A gearmotor turns a crane's head through one pair of spur gears, and this is the driving one. Its partner has 64 teeth of module 3 with a 20 degree pressure angle, is 20 mm wide, and its axis lies 121.5 mm away. The motor shaft is 15 mm in diameter and rises 23 mm above a shoulder; the partner's lower face is 2 mm above that shoulder. The shaft's key is 5 mm wide and 18 mm long and stands 2 mm proud, and a washer with an M5 screw closes the end. Peak torque on this shaft is 35 N·m, in both directions, with frequent starts. Grease and a guard protect the teeth. One is fitted to each of 150 cranes a year.

Centre distance and module leave 17 teeth, about the fewest that a 20 degree hob cuts without weakening the root. The pitch radius is 25.5 mm, so 35 N·m puts 1.4 kN on a tooth. Over the partner's 20 mm width that bends the root with about 75 MPa.

Key pressure is the harder case: 4.7 kN on 2 x 18 mm is about 130 MPa, reversing at every start. 42CrMo4 takes both without a hardening step, and blackening with the grease keeps rust off.

The gear is 24 mm wide. It overlaps its partner by 2 mm above and below, so small errors in height don't shorten the contact, and it stands 1 mm above the shaft end, so the washer really clamps it. The blank is turned, the teeth are hobbed 0.15 mm thin for backlash, and the keyway is broached.

CAD program (CadQuery, mm):

```python
"""Slew pinion."""

import math
import cadquery as cq

GEARHEAD_SHAFT = 15
MODULE = 3
PINION_TEETH = 17
BACKLASH = 0.15
PINION_W = 24


def polar(r, degrees):
    return r * math.cos(math.radians(degrees)), r * math.sin(math.radians(degrees))


def gear_outline(teeth):
    """Involute teeth of 20 degrees, the first on +x."""
    pitch_r, pressure = MODULE * teeth / 2, math.radians(20)
    base_r, root_r, tip_r = pitch_r * math.cos(pressure), pitch_r - 1.25 * MODULE, pitch_r + MODULE
    half = (math.pi * MODULE / 2 - BACKLASH) / (2 * pitch_r) + math.tan(pressure) - pressure
    start_r = max(base_r, root_r + 0.3 * MODULE)
    radii = [start_r + (tip_r - start_r) * k / 5 for k in range(6)]
    flank = [(r, math.degrees(half - math.tan(math.acos(base_r / r)) + math.acos(base_r / r))) for r in radii]
    foot, step = flank[0][1] + math.degrees(0.08 * MODULE / root_r), 360 / teeth
    outline = cq.Workplane("XY").moveTo(*polar(root_r, -foot))
    for k in range(teeth):
        mid = k * step
        outline = (
            outline.lineTo(*polar(start_r, mid - flank[0][1]))
            .spline([polar(r, mid - a) for r, a in flank[1:]], includeCurrent=True)
            .threePointArc(polar(tip_r, mid), polar(tip_r, mid + flank[-1][1]))
            .spline([polar(r, mid + a) for r, a in flank[-2::-1]], includeCurrent=True)
            .lineTo(*polar(root_r, mid + foot))
            .threePointArc(polar(root_r, mid + step / 2), polar(root_r, mid + step - foot))
        )
    return outline.close()


PINION_KEY, PINION_KEYWAY = 5, GEARHEAD_SHAFT / 2 + 2.3

pinion = (
    gear_outline(PINION_TEETH)
    .extrude(PINION_W)
    .faces(">Z")
    .workplane(origin=(0, 0, PINION_W))
    .hole(GEARHEAD_SHAFT)
)
pinion = pinion.edges("%CIRCLE").edges(cq.selectors.RadiusNthSelector(0)).chamfer(0.5)
pinion = pinion.cut(
    cq.Workplane("XY").box(PINION_KEYWAY, PINION_KEY, PINION_W, centered=(False, True, False))
)

result = pinion
```
